Lid of a three-litre pressure cooker, set over the pot's rim and locked by a 30° twist. Heights are from the rim's top.

- The pot has six lugs at 60°, 33 mm wide, reaching 103 mm radius; their undersides are at −4 mm. Between them the flange reaches 98.3 mm radius. With the lid locked, one lug stands 20° anticlockwise of the handle line, seen from above.
- A ring seal needs a space 7 mm high above the rim, out to 105 mm radius.
- Above 1.5 bar the lid must let the seal escape locally and vent upward, away from the handle.
- On the axis: a vent tube with M8 thread. On the handle line, 35 mm to either side: an M7 plug, and a collar for a 10 mm hole in 3 mm sheet. Both need 17 mm flats.
- A handle bracket lies on the skirt at 108 mm radius, with two 5 mm rivets at −3.5 mm, on the handle line and 9° clockwise.
- An arrow on the lid must meet the one on the pot's handle where the lid goes on and comes off, 30° anticlockwise of locked.
- 1 bar at 120 °C; 2.4 bar in a fault, 6.4 kN in all.
- 200,000 a year.

With 6.4 kN on it, shape matters more than thickness. A flat 3 mm disc clamped at 87.5 mm radius would see 0.75 × 0.24 × (87.5 / 3)² = 153 MPa. A crown of 290 mm radius carries the same pressure at about 0.24 × 290 / 6 = 12 MPa away from its edge.

The lid is drawn in steps from 3 mm aluminium 3003. Six stretches of skirt are then pushed inward as shelves, flat for about 44 mm at the top, reaching in to 99 mm radius. That gives 4 mm of overlap under each lug with no added pieces. Hard anodising comes last, because the brittle layer would crack in the folds.

Nearly opposite the handle, between two shelves, a 45 × 5 mm slot lets the seal bulge out. A 4.5 mm hole above it, at 99 mm radius, then vents upward.

The fittings get holes of 8.2, 7.2 and 10 mm; the two on the slope of the crown stand on pressed flats.

The part in CadQuery (millimetres):

```python
"""Lid. The origin is on the axis, level with the top of the ledge: 10 mm above the rim's top."""

import cadquery as cq
from math import hypot, radians, sqrt, tan

LUGS, SLOT_ANGLE = 6, -10  # the slot lies midway between two lugs
TWIST = 180 / LUGS
LID_R, SKIRT_H, SKIRT_BEND_R = 108, 21, 5
LID_T = 3
DOME_R, DOME_H, CROWN_R, CROWN_FLAT_R, SHOULDER_R, DOME_FOOT_R = 90.5, 28, 290, 9, 10, 4
SHELF_DROP, SHELF_W, SHELF_RAMP, SHELF_BEND_R = 14, 48, 60, 5
SHELF_R = 99
SLOT_L, SLOT_H, SLOT_Z = 45, 5, -6.5
RELEASE_R, RELEASE_D = 99, 4.5
FITTING_X, FITTING_Z, FITTING_FLAT_D, FITTING_SLOPE = 35, 25.5, 17, 20
VENT_HOLE_D, PLUG_HOLE_D, COLLAR_HOLE_D = 8.2, 7.2, 10
ARROW_R = 4
ARROW_DEPTH = 0.3
LID_ARROW_X = 98
TONGUE_T = 3
LID_RIVET_ANGLES, LID_RIVET_Z = (0, -9), -13.5  # from the handle's line: both stand between two shelves, under the gasket
LID_RIVET_D = 5
LID_RIVET_GRIP = LID_T + TONGUE_T + 0.1  # the flat head beds on the skirt's curve
RIVET_PLAY = 0.2


def slope(angle):
    return tan(radians(angle))


def turn(angle):
    """A turn about the lid's axis."""
    return cq.Location((0, 0, 0), (0, 0, 1), angle)


def arrow():
    """What cuts an arrow that points along x, from z = 0 up."""
    height = 3
    top_r = ARROW_R + 2 * height * slope(10)  # a triangle's corners move out twice as far as its sides
    return cq.Workplane("XY").polygon(3, 2 * ARROW_R).workplane(offset=height).polygon(3, 2 * top_r).loft(ruled=True)


HANDLE_LINE = turn(-SLOT_ANGLE)  # the lid's own x axis runs through its slot
LID_HOLES = [
    (cq.Location((0, 0, DOME_H)), VENT_HOLE_D),
    (HANDLE_LINE * cq.Location((-FITTING_X, 0, FITTING_Z)), PLUG_HOLE_D),
    (HANDLE_LINE * cq.Location((FITTING_X, 0, FITTING_Z)), COLLAR_HOLE_D),
    (cq.Location((RELEASE_R, 0, 0)), RELEASE_D),
]
LID_RIVET_PLACES = [turn(angle) * cq.Location((-LID_R - TONGUE_T, 0, LID_RIVET_Z), (0, 1, 0), -90) for angle in LID_RIVET_ANGLES]


def lid_form(inset):
    """All that lies under the lid's outer (inset 0) or inner (inset LID_T) skin."""
    floor, crown_r, wall, skirt = -SKIRT_H - 15, CROWN_R - inset, DOME_R - inset, LID_R - inset
    flat_r, flat_z = FITTING_FLAT_D / 2 + inset * slope(FITTING_SLOPE / 2), FITTING_Z - inset

    # the shoulder's centre, seen from the crown's, and the point where the two arcs meet
    dx = DOME_R - SHOULDER_R - CROWN_FLAT_R
    dz = sqrt((CROWN_R - SHOULDER_R) ** 2 - dx**2)
    reach = crown_r / (CROWN_R - SHOULDER_R)
    shoulder = (CROWN_FLAT_R + dx * reach, DOME_H - CROWN_R + dz * reach)

    form = (
        cq.Workplane("XZ")
        .moveTo(0, floor)
        .lineTo(skirt, floor)
        .lineTo(skirt, -SKIRT_BEND_R)
        .tangentArcPoint((LID_R - SKIRT_BEND_R, -inset), relative=False)
        .lineTo(DOME_R + DOME_FOOT_R, -inset)
        .tangentArcPoint((wall, DOME_FOOT_R), relative=False)
        .lineTo(wall, DOME_H - CROWN_R + dz)
        .tangentArcPoint(shoulder, relative=False)
        .tangentArcPoint((CROWN_FLAT_R, DOME_H - inset), relative=False)
        .lineTo(0, DOME_H - inset)
        .close()
        .revolve(360, (0, 0, 0), (0, 1, 0))
    )

    # flats for the plug and the collar
    flat = cq.Solid.makeCone(flat_r, flat_r + 4 / slope(FITTING_SLOPE), 4)
    for x in (-FITTING_X, FITTING_X):
        form = form.cut(flat.moved(HANDLE_LINE * cq.Location((x, 0, flat_z))))

    if not inset:  # coined in the ledge
        place = HANDLE_LINE * turn(180 - TWIST) * cq.Location((LID_ARROW_X, 0, -ARROW_DEPTH))
        form = form.cut(arrow().val().moved(place))

    # dents in the skirt, on which the pot's lugs bear
    top, half = -SHELF_DROP - LID_T + inset, SHELF_W / 2 + inset * slope(SHELF_RAMP / 2)
    toe = half + (top - floor) / slope(SHELF_RAMP)
    dent = (
        cq.Workplane("YZ", origin=(DOME_R, 0, 0))
        .polyline([(-half, top), (-toe, floor), (toe, floor), (half, top)])
        .close()
        .extrude(LID_R)
        .edges("|X")
        .edges(">Z")
        .fillet(LID_T + inset)
    )
    for k in range(LUGS):
        form = form.cut(dent.rotate((0, 0, 0), (0, 0, 1), TWIST + 2 * TWIST * k))

    def rims_dent(edge):
        middle = edge.positionAt(0.5)
        on_skirt = hypot(middle.x, middle.y) > skirt - 0.01 and edge.geomType() != "LINE"
        return on_skirt and floor + 1 < middle.z < top + 0.01

    return form.edges().filter(rims_dent).fillet(SHELF_BEND_R - inset)


lid = lid_form(0).cut(lid_form(LID_T))
lid = lid.cut(cq.Workplane("XY", origin=(0, 0, -SKIRT_H)).circle(2 * LID_R).extrude(-LID_R))
lid = lid.cut(cq.Workplane("XY", origin=(0, 0, -SHELF_DROP / 2)).circle(SHELF_R).extrude(-SKIRT_H))

# gasket release slot
lid = lid.cut(cq.Workplane("YZ").center(0, SLOT_Z).slot2D(SLOT_L, SLOT_H).extrude(LID_R + 1))

for place, d in LID_HOLES:
    lid = lid.cut(cq.Workplane(cq.Plane(place)).circle(d / 2).extrude(-2 * LID_T))
for place in LID_RIVET_PLACES:
    rivet_hole = cq.Workplane(cq.Plane(HANDLE_LINE * place)).circle((LID_RIVET_D + RIVET_PLAY) / 2).extrude(-2 * LID_RIVET_GRIP)
    lid = lid.cut(rivet_hole)

result = lid
```
